The power socket of a servo motor has to stand off the housing, so that its soldered leads have somewhere to lie. Design the piece between them. Origin: on the housing's top, under the socket's centre; x rearward.
- Housing: flat strip 38 wide, then grooves; M4 threads at 12 to each side; a lead grommet 14.4 across at x = 8.5; an earth lug on a screw at x = -10, 7 to one side.
- Socket: flange 38 square, M3 on a 30 square, 25 mm sleeve reaching 4 down, solder cups to 7.5.
- Four leads of 2.2 mm, long enough to solder with the socket held 30 above.
- Socket seat at most 32 above the strip.
- Gaskets at both faces, 1 mm squeezed to 0.8; IP65; socket earthed to the housing through this piece. Both are painted, but bare where its metal meets them.
- 20,000 a year.

The slack of four leads sets the height: 20 mm lets them lie coiled under and around the solder cups. The body is 40 square, an A380 die casting with one deep hollow, 34 square at the top. The walls run from 2.6 at the top to 3.8 at the foot because of draft.

The two M4 screws go through ears 6 thick inside the hollow. They are then within the seal, and their holes cannot leak. Posts in the hollow's corners take blind M3 threads for the socket.

Both gasket faces are milled round small lands that stand 0.8 proud: 7.5 across under the ears and 5 across on the posts. They are masked from the paint, set the gaskets' squeeze and carry the earth. One compromise remains: the foot overhangs the 38 mm strip by 1 mm on each side, which narrows the seal there.

The model, in CadQuery:

```python
"""Pedestal. z = 0 is the gasket face of its foot, 0.8 above the housing's top."""

from math import cos, radians, sin, tan
import cadquery as cq

FLANGE = 110
STOCK, DRAFT, CORE_DRAFT = 0.5, 1.2, 2.5
GASKET_GAP = 0.8
SOCKET_LAND_D = 5
EAR_LAND_D = 7.5
WELL_W = 34
WELL_CORNER = 11.2
PEDESTAL_W = 40
PEDESTAL_H = 20
PEDESTAL_R = 4
EAR_AT = 12
EAR_W = 10.6
EAR_T = 6
SOCKET_PITCH = 30
TAP_DRILL = {2.5: 2.05, 3: 2.5, 4: 3.3, 5: 4.2, 6: 5}
PITCH = {2.5: 0.45, 3: 0.5, 4: 0.7, 5: 0.8, 6: 1}
CLEARANCE = {2.5: 2.9, 3: 3.4, 4: 4.5}
SOCKET_THREAD = 7
UNDER_TAP, DRILL_POINT = 2.5, 140  # pitches drilled beyond a blind thread


def polar(r, angle):
    return r * cos(radians(angle)), r * sin(radians(angle))


def turned(point, angle):
    (x, y), (c, s) = point, polar(1, angle)
    return x * c - y * s, x * s + y * c


def lean(height, angle=DRAFT):
    return height * tan(radians(angle))


QUARTERS = (0, 90, 180, 270)
SOCKET_HOLES = [turned((SOCKET_PITCH / 2, SOCKET_PITCH / 2), q) for q in QUARTERS]
EAR_HOLES = [(0, EAR_AT), (0, -EAR_AT)]


def drilled_depth(size, thread):
    return thread + UNDER_TAP * PITCH[size]


def tapped_hole(size, thread):
    """A blind tapped hole that runs from z = 0 down."""
    r, depth = TAP_DRILL[size] / 2, drilled_depth(size, thread)
    tip = depth + r / tan(radians(DRILL_POINT / 2))
    return (
        cq.Workplane("XZ")
        .polyline([(0, 0), (size / 2, 0), (size / 2, -thread), (r, -thread), (r, -depth), (0, -tip)])
        .close()
        .revolve(360, (0, 0), (0, 1))
    )


def well_outline(grow=0.0):
    """The hollow under a socket: a square that leaves a post in each corner for the socket's screws."""
    a, c = WELL_W / 2 + grow, WELL_CORNER + grow
    quarter = [(a, c), (c, c), (c, a)]
    wire = cq.Wire.makePolygon(
        [cq.Vector(*turned(p, q), 0) for q in QUARTERS for p in quarter], close=True
    )
    posts = [v for v in wire.Vertices() if max(abs(v.X), abs(v.Y)) < c + 1e-3]
    wire = wire.fillet2D(3 - grow, posts)
    corners = [v for v in wire.Vertices() if max(abs(v.X), abs(v.Y)) > a - 1e-3]
    return wire.fillet2D(1.2 + grow, corners)


OUTSIDE = FLANGE  # the side of a box that reaches beyond every edge


def rounded_rectangle(width, height, radius):
    return cq.Sketch().rect(width, height).vertices().fillet(radius)


def pedestal_casting():
    """The die casting, with x along the motor, with stock on both faces."""
    height = PEDESTAL_H + 2 * STOCK
    casting = (
        cq.Workplane("XY", origin=(0, 0, -STOCK))
        .placeSketch(rounded_rectangle(PEDESTAL_W, PEDESTAL_W, PEDESTAL_R))
        .extrude(height, taper=DRAFT)
    )
    well = cq.Solid.makeLoft(
        [
            well_outline().moved(cq.Location(cq.Vector(0, 0, PEDESTAL_H + STOCK))),
            well_outline(-lean(height, 2.2)).moved(cq.Location(cq.Vector(0, 0, -STOCK))),
        ],
        True,
    )
    casting = casting.cut(cq.Workplane(obj=well))
    for side in (1, -1):  # the ears for its own screws
        ear = (
            cq.Workplane("XY", origin=(0, side * (EAR_AT + 1), -STOCK))
            .placeSketch(rounded_rectangle(EAR_W, EAR_W + 2, 3))
            .extrude(EAR_T + STOCK, taper=CORE_DRAFT)
        )
        casting = casting.union(ear)
    return casting


pedestal = pedestal_casting().intersect(
    cq.Workplane("XY").box(OUTSIDE, OUTSIDE, PEDESTAL_H, centered=(True, True, False))
)

ear_face = cq.Workplane("XY", origin=(0, 0, -GASKET_GAP)).pushPoints(EAR_HOLES)
pedestal = pedestal.union(ear_face.circle(EAR_LAND_D / 2).extrude(GASKET_GAP))
pedestal = pedestal.cut(ear_face.circle(CLEARANCE[4] / 2).extrude(GASKET_GAP + EAR_T, combine=False))

pedestal = pedestal.union(
    cq.Workplane("XY", origin=(0, 0, PEDESTAL_H))
    .pushPoints(SOCKET_HOLES)
    .circle(SOCKET_LAND_D / 2)
    .extrude(GASKET_GAP)
)
for x, y in SOCKET_HOLES:
    pedestal = pedestal.cut(tapped_hole(3, SOCKET_THREAD).translate((x, y, PEDESTAL_H + GASKET_GAP)))

result = pedestal
```
